A loose tray under a welding table needs a ledge along its rear edge, and the strip between tray and table back must be closed against falling spatter.
Datum: x from the table's middle, y rearward from the centre line of the two rear legs, z up from the tray's underside, in mm.
1. Legs: inner faces at x ±641.9, reaching y ±38.
2. Tray: rear edge at y -49; it slides along x and rests here with about 60 N.
3. Table: back face at y +102, underside at z +18. Steel plates in its corners, from x ±590 outward, keep spatter off the screws and off the strip outside the legs.
4. Two table screws at x ±620, y 0, are driven from below. Their 18 mm heads reach from z +8.5 to z -3.5.
5. Hot, dry spatter; 120 pieces a year.

A straight ledge between two legs can be a shallow folded channel. I laser-cut it from 1.5 mm DC01 and weld its ends to the legs' inner faces. The gap between the legs is 1,283.8 mm: a sill of that length has no play, and jams wherever they stand a little closer. So I make it 1,282 mm long; the welds bridge the 0.9 mm left at each end.

Its top lies at the tray's underside. The front face stands at y -70, which gives the tray 21 mm to rest on; the rear face is flush with the table's back at y +102. Both long edges are folded down, about 13 mm deep overall. They stiffen the span and give the sliding tray a rounded edge instead of a cut one.

The screw heads end 3.5 mm below the tray's level and so pass through the sheet. Two 22 mm holes leave 2 mm round them, and the table can be screwed down after the sill has been welded in.

CAD program (CadQuery, mm):

```python
"""Rear sill. Between the rear legs, it carries the tray.
Here the legs' centre line is y = 1048, and z = 0 is the sheet's underside, 1.52 below the tray's."""

import cadquery as cq

THIN = 1.52
CROSS = (101.6, 50.8, 3.2)
LEG = (76.2, 76.2, 3.2)
REAR = 2070
TABLE = (1500, 1000, 200)
TABLE_Y = 650
LEG_X = 680
LEG_Y = 252
LEG_SCREW_X = 620
TRAY = (1480, 698, 14)
TRAY_LAP = 21
CAP_HEAD = {2.5: 4.5, 3: 5.5, 4: 7, 5: 8.5, 6: 10, 8: 13, 10: 16, 12: 18}

SIDES = (-1, 1)
CROSS_Y = (LEG_Y, 2 * TABLE_Y - LEG_Y, REAR - CROSS[0] / 2)
TABLE_FRONT = TABLE_Y - TABLE[1] / 2

LEG_INSIDE = LEG_X - LEG[0] / 2
SILL_END = LEG_INSIDE - 0.9  # play to go in between the legs; the welds bridge it

y0, y1 = TABLE_Y + TRAY[1] / 2 - TRAY_LAP + 2 * THIN, TABLE_FRONT + TABLE[1] - 2 * THIN
flange_end = -THIN - 10

sill = (
    cq.Workplane("YZ")
    .moveTo(y0 - 2 * THIN, flange_end)
    .lineTo(y0 - 2 * THIN, -THIN)
    .tangentArcPoint((y0, THIN), relative=False)
    .lineTo(y1, THIN)
    .tangentArcPoint((y1 + 2 * THIN, -THIN), relative=False)
    .lineTo(y1 + 2 * THIN, flange_end)
    .lineTo(y1 + THIN, flange_end)
    .lineTo(y1 + THIN, -THIN)
    .tangentArcPoint((y1, 0), relative=False)
    .lineTo(y0, 0)
    .tangentArcPoint((y0 - THIN, -THIN), relative=False)
    .lineTo(y0 - THIN, flange_end)
    .close()
    .extrude(SILL_END, both=True)
)

sill = (
    sill.copyWorkplane(cq.Workplane("XY", origin=(0, 0, THIN)))
    .pushPoints([(s * LEG_SCREW_X, CROSS_Y[1]) for s in SIDES])
    .hole(CAP_HEAD[12] + 4, THIN)
)

result = sill
```
